- Job: one of two identical beams that carry the track frames of a tracked mower on its chassis.
- Datum: the beam's own axis, which runs level across the machine, and the machine's centre plane.
- Chassis walls: two 4 mm steel plates with their outer faces 350 mm either side of the centre plane. The beam passes through both.
- Track frames: their flat steel plates face the beam's ends, 429 mm either side of the centre plane.
- Track jacks: M10 screws run fore and aft, 416 mm either side of the centre plane and 6 mm below the axis. At the front beam they must pass right across it.
- Load: up to 2.1 kN upward at one track's middle, 495 mm from the centre plane, when the mower crosses a ridge.
- Mud, water and stones from below.
- 600 a year.

The beam sticks out past the wall and is bent there: 2.1 kN x (495 - 350) mm = 305 N m. A 50 mm square tube with a 3 mm wall has a section modulus of about 7.9 cm3, so it sees 39 MPa, which leaves S355 ample room for jolts. A closed section also resists the twist when one track climbs.

It is sawn to 858 mm, so each end meets its track plate squarely and can be welded all round.

The jack screws stand exactly where the front beam runs. Instead of moving them, I drill 13 mm through both upright walls, which gives an M10 screw 1.5 mm all round. The holes lie near mid-height, where bending under the weight stresses the walls least. Both beams get the holes, although only the front one needs them, so there is one piece to saw and stock.

The jack holes alone can't drain the beam. The track plates shut its ends, and the jack holes' lower edges lie 9.5 mm above its inside floor, so water and mud that get in would stand that deep and rust it from within. I therefore drill a 10 mm hole through the bottom wall near each end, 390 mm from the centre plane, in the open gap between chassis wall and track plate. The beam is bent less there than at the chassis wall: 2.1 kN x (495 - 390) mm = 221 N m, or 28 MPa. The hole's edge sees about three times that, 84 MPa, which S355 still bears with ample room.

The part in CadQuery (millimetres):

```python
"""Cross tube."""

import cadquery as cq

SIDES = (1, -1)  # left, right
TRACK_X = 495
CORD, LUG_H = 9, 16  # the steel cords lie amid the carcass
WHEEL_D = 170
WHEEL_Z = WHEEL_D / 2 + 2 * CORD + LUG_H
FRAME_IN = 62
FRAME_T = 4
JACK_OFF = 13
JACK_HOLE = 13
JACK_X = FRAME_IN + FRAME_T + JACK_OFF
CROSS_TUBE = 50
CROSS_TUBE_Z = 125
TUBE_WALL = 3
TUBE_CORNER = 5
DRAIN_HOLE = 10
DRAIN_X = 390  # between chassis wall and track plate


def rounded_bar(length, w, h, corner):
    return cq.Workplane("XY").box(length, w, h).edges("|X").fillet(corner)


def box_section(length, w, h):
    outer = rounded_bar(length, w, h, TUBE_CORNER)
    inner = rounded_bar(length, w - 2 * TUBE_WALL, h - 2 * TUBE_WALL, TUBE_CORNER - TUBE_WALL)
    return outer.cut(inner)


JACK_WAYS = [(s * (TRACK_X - JACK_X), WHEEL_Z - CROSS_TUBE_Z) for s in SIDES]

jack_holes = (
    cq.Workplane("XZ")
    .pushPoints(JACK_WAYS)
    .circle(JACK_HOLE / 2)
    .extrude(CROSS_TUBE / 2, both=True)
)

# drains, through the bottom wall only
drains = (
    cq.Workplane("XY", origin=(0, 0, -CROSS_TUBE / 2))
    .pushPoints([(s * DRAIN_X, 0) for s in SIDES])
    .circle(DRAIN_HOLE / 2)
    .extrude(2 * TUBE_WALL, both=True)
)

result = (
    box_section(2 * (TRACK_X - FRAME_IN - FRAME_T), CROSS_TUBE, CROSS_TUBE)
    .cut(jack_holes)
    .cut(drains)
)
```
